- One pin carries two rockers, one on each side of a chassis beam. Each swings 10 degrees each way.
- Datum: the beam's middle plane. The beam's faces are at 10 mm each side, with a 25 mm cross hole. The pin is fixed there.
- Each rocker turns on two bushes of 18 mm bore. Their outer flange faces stand 18 and 77 mm from the datum, and the bush bodies are 16 mm long behind 1 mm flanges.
- A standard M14 washer (15 mm bore, 2.5 mm thick) and nut (12.8 mm high) retain each rocker, which must stay free to swing.
- Room ends 110 mm from the datum on each side.
- Load: 730 N up on one rocker, 39 mm from the datum, and three times that in a knock. Sliding sideways adds 510 N outward, 117 mm below the pin's axis.
- Mud, and no routine greasing.
- 200 a year.

Two needs pull against each other: the nut must be tight, yet the rocker must swing. I turn a shoulder at 77.5 mm, 0.5 mm beyond the bush flange, and the nut clamps its washer against that. An inner shoulder at 17.5 mm leaves the same play at the other flange. A 14.8 mm land centres the washer.

The journals are 17.92 mm, 0.08 under the bushes. Near each end of a journal is a groove 15.5 mm in diameter and 2 mm wide for a 1.5 mm O-ring. The ring has 1.25 mm of radial room, so it is squeezed by 17 % and keeps mud out of the packed grease.

The inner groove is the weakest loaded section. A knock gives 3 × 730 × 18.5 / 366 = 111 MPa, and sliding gives (730 × 18.5 + 510 × 117) / 366 = 200 MPa. S355 carries that and welds well.

The 24.9 mm middle slides through the beam until a 27 mm collar stops it. The pin is 190 mm long, turned from both ends against the tailstock.

The part in build123d (millimetres):

```python
"""Bogie pin."""

from itertools import product as every
from build123d import *

LEAD_IN, SEAT_LEAD = 0.5, 0.3
TUBE_W = 20
BIG_HOLE = 25
WELD_PLAY = 0.1
BIG_COLLAR = 27
ROCKER_T, ROCKER_FROM = 15, 61
SLEEVE_FROM = 19
BUSH_BORE = 18
BUSH_D = 20
BUSH_FLANGE_T = 1
END_PLAY = 0.5
PIN_D = BUSH_BORE - 0.08
PIN_BOSS, PIN_SHOULDER = SLEEVE_FROM - BUSH_FLANGE_T - END_PLAY, ROCKER_FROM + ROCKER_T + BUSH_FLANGE_T + END_PLAY
PIN_END, PIN_M = 95, 14
SEAL_BORE = 15.5
SEAL_GROOVE_W = 2
SEAL_IN = 4
SEAL_AT = (PIN_BOSS + SEAL_IN, PIN_SHOULDER - SEAL_IN)
LAND_D, LAND_TO = 14.8, PIN_SHOULDER + 1.5  # centres the washer
PITCH = {4: 0.7, 8: 1.25, 12: 1.75, 14: 2}


def turned(profile):
    """A body of revolution about Z from (diameter, z) corners; a third number is the corner's radius."""
    with BuildPart() as body:
        with BuildSketch(Plane.XZ) as section:
            Polygon(*[(d / 2, z) for d, z, *_ in profile], align=None)
            for d, z, r in [corner for corner in profile if len(corner) == 3]:
                fillet(section.vertices().sort_by_distance((d / 2, z, 0))[0], r)
        revolve(axis=Axis.Z)
    return body.part


def ring(bore, outside, height):
    return turned([(bore, 0), (outside, 0), (outside, height), (bore, height)])


def relief(m, pitch):
    """Diameter and width of the groove in which a thread runs out."""
    return m - 1.5 * pitch, 2 * pitch


def thread_profile(m, pitch, start, tip):
    root, wide = relief(m, pitch)
    return [(root, start), (root, start + wide), (m, start + wide), (m, tip - (m - root) / 2), (root, tip)]


def shoulder(d, z):
    return [(d, z - LEAD_IN), (d - 2 * LEAD_IN, z)]


def both_ends(collar_d, through_d, stop, end):
    """An axle that goes through its hole up to a collar at z = -stop."""
    return [(d, -z) for d, z in reversed(end(collar_d))] + [(collar_d, -stop), (through_d, -stop)] + end(through_d)


def pin_end(shoulder_d):
    """The nut clamps the washer on the journal's end, and leaves the rocker free."""
    return [*shoulder(shoulder_d, PIN_BOSS), (PIN_D, PIN_BOSS), (PIN_D, PIN_SHOULDER - SEAT_LEAD), (PIN_D - 2 * SEAT_LEAD, PIN_SHOULDER),
            (LAND_D, PIN_SHOULDER), (LAND_D, LAND_TO), *thread_profile(PIN_M, PITCH[PIN_M], LAND_TO, PIN_END), (0, PIN_END)]


BOGIE_PIN = both_ends(BIG_COLLAR, BIG_HOLE - WELD_PLAY, TUBE_W / 2, pin_end)

blank, groove = turned(BOGIE_PIN), ring(SEAL_BORE, BUSH_D, SEAL_GROOVE_W)
with BuildPart() as pin:
    add(blank)
    with Locations(*[(0, 0, end * z - SEAL_GROOVE_W / 2) for end, z in every((-1, 1), SEAL_AT)]):
        add(groove, mode=Mode.SUBTRACT)

result = pin.part
```
